- One long member with two jobs in a push-together toy car: four serve as keels under the floor, one as the upper cross member of the steering.
- Grid 6 mm. Datum: the beam's middle, x along it.
- Keel: floor plates and gear cases above have sockets, 3.8 mm where they grip and 3 mm deep or more, in steps of 12 mm between x = -60 and 60. Their undersides lie 18.8 mm above the ground, and at least 6 mm must stay free.
- Worst keel, with the car lifted by its nose: it is held only from its front end to x = -32, and up to 3.5 N hangs on the floor behind, at x = 114.
- Cross member, lying flat: fixed pegs of 3.82 mm enter from below at x = 0, ±12, ±30; kingpins of 3.6 mm turn at x = ±54, reach 4.8 mm in and push up to 10 N fore and aft.
- Indoors; 250,000 a year.

Both jobs fit one straight bar of 21 holes, so a single ABS tool earns its keep on 250,000 pieces.

As a keel it stands on edge. Eleven pegs on its upper edge, 12 mm apart, match the sockets above. The beam is 8.4 deep; with the 3 mm pegs on its lower edge it takes 11.4 of the 18.8 and leaves 7.4 to the ground. Where that hold ends, 3.5 N × 146 mm = 511 N mm bends it. Through a hole the section has 254 mm⁴, so the stress is 511 × 4.2 / 254 = 8.4 MPa.

Lying flat, its 3.8 sockets hold the fixed pegs tight and let the 3.6 kingpins turn with 0.2 of play. The 6 mm thickness takes their 4.8 mm. A push of 10 N, 24 mm outside the fixed pegs at x = ±30, gives 4 MPa.

The pegs are solid, and the tool parts through them. Both faces are sunk 1 mm between the rings.

CAD program (CadQuery, mm):

```python
"""Beam 21."""

import cadquery as cq

PITCH, THICK, MARGIN = 6, 6, 4.2  # grid, thickness, from the outer holes to the edge
SOCKET, RING = 3.8, 5.6
RIM_WALL, RECESS = 1, 1
PEG, PEG_LENGTH, LEAD_IN = 3.82, 3, 0.4  # 0.02 tight, some 20 N a peg; as in all such kits, the moulds are lapped until pegs and sockets hold 0.01
PEG_LAND, PEG_TIP = 2.2, 3.2  # a peg grips over its land, and tapers to its tip


def row(count):
    """The places of so many holes on the grid, about their middle."""
    return [(k - (count - 1) / 2) * PITCH for k in range(count)]


def edge_peg(x, y, angle):
    """A solid peg from an edge at (x, y), along +Y turned by the angle."""
    return (
        cq.Workplane("XY")
        .polyline([(0, -LEAD_IN), (PEG / 2, -LEAD_IN), (PEG / 2, PEG_LAND), (PEG_TIP / 2, PEG_LENGTH), (0, PEG_LENGTH)])
        .close()
        .revolve(360, (0, 0, 0), (0, 1, 0))
        .rotate((0, 0, 0), (0, 0, 1), angle)
        .translate((x, y, 0))
    )


rows = 1
columns = 21
ends = (1, -1)

xs, ys = row(columns), row(rows)
length, width = 2 * (xs[-1] + MARGIN), 2 * (ys[-1] + MARGIN)
pegs = [(x, width / 2, 0) for x in xs[::2]] + [(x, -width / 2, 180) for x in xs[1::2]]
pegs += [(way * length / 2, y, -90 * way) for way in ends for y in ys]

# the recess leaves the rim and a ring around each socket
recess = (
    cq.Workplane("XY", origin=(0, 0, THICK / 2 - RECESS))
    .rect(length - 2 * RIM_WALL, width - 2 * RIM_WALL)
    .rarray(PITCH, PITCH, columns, rows)
    .circle(RING / 2)
    .extrude(RECESS)
)

result = (
    cq.Workplane("XY")
    .box(length, width, THICK)
    .faces(">Z")
    .workplane()
    .rarray(PITCH, PITCH, columns, rows)
    .hole(SOCKET)
    .cut(recess)
    .cut(recess.mirror("XY"))
)
for x, y, angle in pegs:
    result = result.union(edge_peg(x, y, angle))
```
